The handle on a hand crank must spin in the user's palm while the crank goes round. This part carries the handle and keeps it on. Distances count outward from the crank's face.

- Crank: 13 mm thick, with an M8 thread right through it.
- Handle: 38 mm long. Its 10 mm bore is 33.8 mm long and then opens into a recess 12.5 mm across and 4.2 mm deep at the outer end.
- The handle turns freely, with 0.2 mm of air at each end when centred. Nothing may then stand proud of its outer end.
- The part goes in through the recess, with the handle already on it, and is tightened from there.
- Load: 100 N sideways, anywhere along the handle.
- Wet, gritty hands every day for years.
- Quantity: 300 a year.

This is a shoulder screw: an M8 stud for the crank, a plain journal for the handle and a head to keep it on. It is turned from 42CrMo4 and satin chromed.

The weakest section is the thread relief, 6 mm across and 2.5 mm wide. With the hand at the handle's outer end, 100 N x 40.7 mm = 4.07 N m, and over a section modulus of 21.2 mm³ that gives 192 MPa, which this steel carries. The relief is needed because a thread can't be cut right up to the shoulder, and the shoulder must seat flat on the crank.

The journal is 9.92 mm across, for 0.08 mm of play in the bore. It is 34.2 mm long against the handle's 33.8 mm, so tightening the stud never clamps the handle. When the crank turns clockwise, seen from the handle's outer end, the handle's drag works to unscrew the stud, so the M8 thread is put in with thread locker.

The head is 12 mm across and 4 mm high. It fits the recess and ends flush with the centred handle. Only its end face can be reached there, so it has a screwdriver slot, 1.6 mm wide and 2 mm deep.

CAD program (OpenSCAD, mm):

```openscad
// Grip axle.

$fn = 96;

M8 = 8;
THREAD_RELIEF = [6, 2.5];  // DIN 76: diameter, width
EDGE = 0.5;
GRIP_L = 38;
GRIP_FLOAT = 0.2;
AXLE_D = 10;
AXLE_PLAY = 0.08;
AXLE_HEAD_D = 12;
AXLE_HEAD = 4;
AXLE_STUD = 12;
AXLE_SLOT_W = 1.6;
AXLE_SLOT = 2;
AXLE_L = GRIP_L + GRIP_FLOAT;
eps = 0.01;

// The section of the turned piece, from [radius, z] corners.
module half_section() {
    polygon([
        [0, -AXLE_STUD],
        [M8 / 2 - EDGE, -AXLE_STUD],
        [M8 / 2, -AXLE_STUD + EDGE],
        // thread relief
        [M8 / 2, -THREAD_RELIEF[1]],
        [THREAD_RELIEF[0] / 2, -THREAD_RELIEF[1]],
        [THREAD_RELIEF[0] / 2, 0],
        // bearing
        [(AXLE_D - AXLE_PLAY) / 2, 0],
        [(AXLE_D - AXLE_PLAY) / 2, AXLE_L - AXLE_HEAD],
        // head
        [AXLE_HEAD_D / 2, AXLE_L - AXLE_HEAD],
        [AXLE_HEAD_D / 2, AXLE_L],
        [0, AXLE_L]
    ]);
}

module axle() {
    difference() {
        rotate_extrude() half_section();
        // screwdriver slot
        translate([-AXLE_HEAD_D / 2 - eps, -AXLE_SLOT_W / 2, AXLE_L - AXLE_SLOT])
            cube([AXLE_HEAD_D + 2 * eps, AXLE_SLOT_W, AXLE_SLOT + eps]);
    }
}

axle();
```
